Behind the gear case of a robot's forearm, a servo with its gearhead and mounting plate, about 150 kg in all, must be held in line with a shaft that comes out of the case through an 80 mm wide coupling. From the case's rear face as datum, the mounting plate's front face lies 365 mm back and the gearhead's 120 mm nose reaches 60 mm forward of that; the case has a 125 mm bore in which a bearing begins 10 mm deep, and case, plate and gearhead each have eight 9 mm holes on a 142 mm circle. Two other motors stand beside the axis with their flanks 90 mm from it. The weight makes about 840 N m at the case, the drive adds up to 360 N m of torque, and 20 are needed a year.

A tube is the natural shape: it carries bending and torque in every attitude and encloses the coupling. The neighbouring motors allow a radius of 90 mm, so an outside diameter of 160 leaves 10 mm to each. It is S235 tube, sawn to length, with its ends turned.

At the front a 125 mm spigot, 8 mm long, centres the neck in the case and stops 2 mm short of the bearing. The bore is 110 mm, which gives the coupling 15 mm all round. The last 70 mm are opened to 120 to take the gearhead's nose, so motor and shaft line up through one piece.

The wall is 20 mm at the rear and 25 at the front, enough for eight M8 threads, 18 mm deep, in each end. Bending stress at the case is 840 N m / 312 cm³ = 2.7 MPa, so stiffness is ample too.

The part in build123d (millimetres):

```python
"""Motor neck."""

from collections import namedtuple
from math import cos, radians, sin
from build123d import *

GEAR_CASE_X = (25, 230)
NECK_D = 160
NECK_BORE = 120
NECK_END = -340
SPIGOT_H = 8
Bearing = namedtuple("Bearing", "kind bore outside width grams")
J6_BEARING = Bearing("sealed ball bearing 6016", 80, 125, 22, 850)
CUT = Mode.SUBTRACT
COARSE = {3: 0.5, 5: 0.8, 6: 1, 8: 1.25, 10: 1.5, 12: 1.75, 16: 2, 20: 2.5, 24: 3}
FINE = 1.5
WAYS = {"+X": ((1, 0, 0), (0, -1, 0)), "-X": ((-1, 0, 0), (0, 1, 0)), "+Y": ((0, 1, 0), (1, 0, 0)),
        "-Y": ((0, -1, 0), (-1, 0, 0)), "+Z": ((0, 0, 1), (1, 0, 0)), "-Z": ((0, 0, -1), (1, 0, 0))}
Holes = namedtuple("Holes", "plane spots d depth kind")  # kind: tap, fine (tapped x 1.5), drill, ream or sunk (for an ISO 10642 screw of d)


def facing(way, x=0, y=0, z=0):
    """The plane through a point that looks along an axis. On upright planes, y points down."""
    return Plane((x, y, z), x_dir=WAYS[way][1], z_dir=WAYS[way][0])


def polar(r, angle, x=0, y=0):
    return x + r * cos(radians(angle)), y + r * sin(radians(angle))


def circle_of(count, d, start=None, x=0, y=0):
    start = 180 / count if start is None else start
    return [polar(d / 2, start + 360 * k / count, x, y) for k in range(count)]


def oblong(x0, x1, y0, y1, r=0):
    return [(x0, y0, r), (x1, y0, r), (x1, y1, r), (x0, y1, r)]


def outline(corners, broken=0):
    """A sketch through corners (x, y) or (x, y, radius); radii up to broken become chamfers."""
    points = [c[:2] for c in corners]
    clockwise = sum(p[0] * q[1] - q[0] * p[1] for p, q in zip(points, points[1:] + points[:1])) < 0
    with BuildSketch() as sketch:
        Polygon(*(points[::-1] if clockwise else points), align=None)
        for x, y, *r in corners:
            if any(r):
                corner = sketch.vertices().sort_by_distance((x, y, 0))[0]
                if r[0] > broken:
                    fillet(corner, r[0])
                else:
                    chamfer(corner, r[0] / 2)
    return sketch.sketch


def turned(profile, mode=Mode.ADD, plane=Plane.XY):
    """Revolves corners (radius, height) about a plane's normal."""
    revolve(plane * (Plane.XZ * outline(profile, broken=12)), Axis(plane.origin, plane.z_dir), mode=mode)


def flank(steps, lead):
    """One side of a lathe profile from (z, d, z, d, ..., z), with a lead-in on every outside corner; lead is negative in a bore."""
    radii, heights, points = [d / 2 for d in steps[1::2]], steps[::2], []
    for k, r in enumerate(radii):
        for z, other, way in ((heights[k], k - 1, 1), (heights[k + 1], k + 1, -1)):
            free = r and lead and (other not in range(len(radii)) or (r - radii[other]) / lead > 1)
            points += [(r - lead, z), (r, z + way * abs(lead))][::way] if free else [(r, z)]
    return points


def stepped(outside, inside=None, lead=0.8, mode=Mode.ADD):
    turned(flank(outside, lead) + flank(inside or (outside[0], 0, outside[-1]), -lead)[::-1], mode)


def hole_profile(d, depth, kind):
    r = d / 2
    if kind in ("tap", "fine"):
        pitch = FINE if kind == "fine" else COARSE[d]
        wall = [(r, 0), (r, -depth), (r - pitch / 2, -depth), (r - pitch / 2, -depth - 3 * pitch)]
    elif kind == "sunk":
        wall = [(1.15 * d, 0), (r + 0.75, r + 0.75 - 1.15 * d), (r + 0.75, -depth)]
    else:
        wall = [(r, 0), (r, -depth)]
    return [(0, 0), *wall, (0, wall[-1][1] - 0.6 * wall[-1][0])]


def drill(*patterns):
    holes = []
    for plane, spots, d, depth, kind in patterns:
        with BuildPart() as hole:
            turned(hole_profile(d, depth, kind))
        holes += [plane.location * Pos(*spot) * hole.solid() for spot in spots]
    if holes:
        add(holes, mode=CUT)


def groove(size):
    """A ring groove: (the diameter that it is cut in, its floor's, from, to)."""
    turned(oblong(size[0] / 2 + (size[0] - size[1]) / 4, size[1] / 2, *size[2:]), CUT)


def lathe_piece(profile, *holes, grooved=None):
    with BuildPart() as part:
        stepped(*profile)
        if grooved:
            groove(grooved)
        drill(*holes)
    return part.part


NECK_SPOTS = circle_of(8, 142)
NECK_L = GEAR_CASE_X[0] - NECK_END
NECK = ((-SPIGOT_H, J6_BEARING.outside, 0, NECK_D, NECK_L), (-SPIGOT_H, NECK_BORE - 10, NECK_L - 70, NECK_BORE, NECK_L))  # the gearhead is its rear spigot
NECK_HOLES = [Holes(facing("-Z"), NECK_SPOTS, 8, 18, "tap"), Holes(facing("+Z", z=NECK_L), NECK_SPOTS, 8, 18, "tap")]

result = lathe_piece(NECK, *NECK_HOLES)
```
